- Ties a patient's foot into an open-topped shoe on a knee exerciser. Two are used, one near the toes and one on the instep.
- Shoe: 96 mm wide outside at both places, with sides of 2 mm leather that can be sewn through.
- The near side carries a plastic loop with an opening of 29 x 9 mm, its middle 22 mm below the strap's underside where it crosses the foot.
- Closure: hook-and-loop tape, 25 mm wide and 50 mm long, 4 mm thick when closed.
- Pull: 74 N at the ankle, from 25 N m at the knee over 340 mm, the calf's shortest setting. One strap must hold it alone.
- Opened with one hand, over any thickness of foot; wiped daily.
- 600 a year.

One hand can close a strap that pulls against a loop, so it is sewn to the far side only. From there it crosses the foot, passes down through the loop and folds back over itself. The folded part lies 64 mm along the top with its round end, which covers the tape's 50 mm hook half. A thicker foot leaves less to fold back: a foot 10 mm thicker takes 20 mm more strap, which would shift two 50 mm halves 40 mm apart and leave only 10 mm closed. So the tape's designer is asked for a soft half of 170 mm, from the far side's seam through the loop to the hook half; the hooks then close over their full 50 mm on feet up to 10 mm thinner or thicker than drawn.

The width is 28 mm, which slides through the 29 mm opening and carries the 25 mm tape. Leather 2 mm thick makes the tight turn in the loop. The soft half, 2 mm thick too, goes round with it, so the turn leaves 7 mm inside for the loop's 3 mm bar with tape on both sides. At 74 N its 56 mm² section sees 1.3 MPa.

The flat length comes to 264 mm, including 30 mm down the far side for sewing. Both ends are round, so the free one threads easily. The shoe is equally wide at both places, so one pattern serves both. It is cut from sheet and shaped over a form.

CAD program (OpenSCAD, mm):

```openscad
// Instep strap.

$fn = 96;

LEATHER = 2;
CLOSURE_T = 4;
SOLE_Y = 46;
STRAP_W = 28;
STRAP_R = 16;
STRAP_LEG = 30;
STRAP_BACK = 50;
LOOP_L = 15;
LOOP_BAR = 3;
LOOP_DROP = 22;

STRAP_TOP = SOLE_Y + LEATHER - STRAP_R;
drop = LOOP_DROP - LOOP_L / 2 + LOOP_BAR - STRAP_R + 1;

// The turn takes the loop's bar with the tape's soft half on both sides of it
TURN_R = CLOSURE_T / 2;
turn_x = -(STRAP_TOP + STRAP_R + LEATHER + TURN_R);
turn_z = -STRAP_R - drop;

// The bend that brings the strap back over itself
BACK_R = STRAP_R + LEATHER + CLOSURE_T;
back_x = turn_x - LOOP_BAR - TURN_R + BACK_R;

eps = 0.01;

function arc(centre, r, from, to) =
    let (n = $fn / 4)
    [for (i = [0:n])
        let (a = from + (to - from) * i / n)
        centre + r * [cos(a), sin(a)]];

function reversed(points) = [for (i = [len(points) - 1:-1:0]) points[i]];

// The strap's line from the far end to the near one, at height t in the leather
function strap_line(t) = concat(
    [[STRAP_TOP + STRAP_R + t, -STRAP_R - STRAP_LEG]],
    arc([STRAP_TOP, -STRAP_R], STRAP_R + t, 0, 90),
    arc([-STRAP_TOP, -STRAP_R], STRAP_R + t, 90, 180),
    arc([turn_x, turn_z], TURN_R + LEATHER - t, 0, -90),
    arc([turn_x - LOOP_BAR, turn_z], TURN_R + LEATHER - t, -90, -180),
    arc([back_x, -STRAP_R], BACK_R + LEATHER - t, 180, 90),
    [[back_x + STRAP_BACK + STRAP_W / 2, BACK_R - STRAP_R + LEATHER - t]]
);

// What a round end leaves of a square one, pointing along +x
module end_corners() {
    translate([0, 0, -eps])
        linear_extrude(LEATHER + 2 * eps)
            difference() {
                translate([0, -STRAP_W / 2 - eps])
                    square([STRAP_W / 2 + eps, STRAP_W + 2 * eps]);
                circle(d = STRAP_W);
            }
}

// Sewn to the far side, it runs through the loop on the near side and back over itself.
module instep_strap() {
    difference() {
        rotate([90, 0, 0])
            linear_extrude(STRAP_W, center = true)
                polygon(concat(strap_line(LEATHER), reversed(strap_line(0))));

        // Far end, pointing down
        translate([STRAP_TOP + STRAP_R, 0, -STRAP_R - STRAP_LEG + STRAP_W / 2])
            rotate([0, 90, 0])
                end_corners();

        // Near end, back over the top
        translate([back_x + STRAP_BACK, 0, BACK_R - STRAP_R])
            end_corners();
    }
}

instep_strap();
```
